The motor drives this rotor of a vane pump's first stage, and the rotor drives the second stage. Sizes in mm; z runs along the shaft from the stage's front wall, away from the motor.

- Stage: bore 80, its axis 8 off the shaft's, from z 0 to 72. Running gaps of 0.04, sealed by oil.
- Two laminate vanes, 7.9 thick and 71.8 long, are pushed apart by springs that cross the shaft's axis.
- Plain iron bearings, bore 20: z -12 to 0, and from z 72 on.
- Lip seal for a shaft of 20: z -34 to -27. The rotor goes in through it.
- Coupling hub: bore 14, z -61 to -36, key 5 x 5 x 20.
- The second rotor's tang, 5.96 thick, reaches from z 80.5 to 86.5. Oil enters at z 84.
- 1,400 rpm; 3.75 N m, at most 8 on starting; oil at 70 °C.
- 30 a year.

Bore and offset give the body: 80 - 2 x 8 = 64 mm, less 0.04 all round and at each end.

The springs cross the axis, so both vanes share one slot right through the body. It is 8.04 mm wide and leaves the vanes 0.14 of play. The journals stand across both its ends, and it is 64 mm deep, so a wire cuts it; a cutter of 8 mm would bend.

Shaft and body are one piece of C45, turned and then ground wherever it runs. The lip seal would wear a groove in soft steel, so its track is hardened to 52 HRC. A cone 2.5 mm long leads the shaft through the lip.

A grinding wheel can't make a sharp corner between journal and body. It leaves a radius of 0.2 mm or more, and anything over 0.1 rubs on the square edges of the bearings' bores, which lie only 0.02 off the journal and 0.04 off the body. So each journal has an undercut against the body, 1.5 mm wide and 0.3 deep. The body's ends are ground too, so it also goes 0.2 deep into them, out to 1 mm from the journal; otherwise the wheel's rounded corner leaves metal there that rubs on the same edges. The front bearing still carries the journal over 10.5 of its 12 mm.

The drive end is the thinnest part. The keyway leaves 11 mm of the 14: 16 x 8,000 / (π x 11³) = 31 MPa at the motor's peak, which is low for this steel.

At the far end the journal runs to z 86. A slot 6 mm wide and 6 deep takes the tang there, right where the oil comes in.

The part in CadQuery (millimetres):

```python
"""First rotor."""

import cadquery as cq

AFT = (0, 1, 0)
UP = (0, 0, 1)
PUMP_L = 105
COUPLING_HUB = 25
COUPLING_GAP = 16
COUPLING_Z = 15
DRIVE_D = 14
COUPLING_TURN = -90
SEAL_LEAD_IN = 2.5
PUMP_JOURNAL = 20
CELL_D = 80
ECCENTRIC = 8
FRONT_T = 12
FIRST_L = 72
ROTOR_D, RUN = CELL_D - 2 * ECCENTRIC, 0.04  # RUN: oil-sealed running clearance
TANG, TANG_END, KEY_SEAT = 6, 14, (20, 4.98, 3)  # the tang couples the rotors; keyway 5 P9
VANE_T = 8
JOURNAL_RELIEF, END_RELIEF = (1.5, 0.3), (1, 0.2)  # undercut for the grinding wheel, in the journals and in the body's ends: width, depth
FIRST_Z = PUMP_L + FRONT_T

DRIVE_Z = COUPLING_Z + COUPLING_HUB + COUPLING_GAP
KEY_PLACE = cq.Plane((0, DRIVE_D / 2 - KEY_SEAT[2], DRIVE_Z + COUPLING_HUB / 2 - FIRST_Z), xDir=UP, normal=AFT)

nose, shoulder, tail = DRIVE_Z - FIRST_Z, DRIVE_Z + COUPLING_HUB - FIRST_Z, FIRST_L + TANG_END
drive, journal, body = DRIVE_D / 2 - 0.015, (PUMP_JOURNAL - RUN) / 2, ROTOR_D / 2 - RUN
(width, depth), (reach, sink) = JOURNAL_RELIEF, END_RELIEF
neck, rim = journal - depth, journal + reach

key_seat = (
    cq.Workplane(KEY_PLACE)
    .slot2D(*KEY_SEAT[:2])
    .extrude(KEY_SEAT[2])
    .rotate((0, 0, 0), UP, COUPLING_TURN)
)

rotor = (
    cq.Workplane("XZ")
    .polyline([(0, nose), (drive - 0.5, nose), (drive, nose + 0.5), (drive, shoulder), (journal - 1, shoulder),
               (journal, shoulder + SEAL_LEAD_IN), (journal, RUN - width), (neck, RUN - width),
               (neck, RUN + sink), (rim, RUN + sink), (rim, RUN), (body, RUN),
               (body, FIRST_L - RUN), (rim, FIRST_L - RUN), (rim, FIRST_L - RUN - sink), (neck, FIRST_L - RUN - sink),
               (neck, FIRST_L - RUN + width), (journal, FIRST_L - RUN + width),
               (journal, tail), (0, tail)])
    .close()
    .revolve(360, (0, 0, 0), (0, 1, 0))
    .cut(cq.Workplane("XY").box(CELL_D, VANE_T + RUN, FIRST_L, centered=(True, True, False)))
    .cut(
        cq.Workplane("XY", origin=(0, 0, tail - TANG))
        .box(TANG, PUMP_JOURNAL, TANG, centered=(True, True, False))
    )  # drives the second rotor's tang
    .cut(key_seat)
)

result = rotor
```
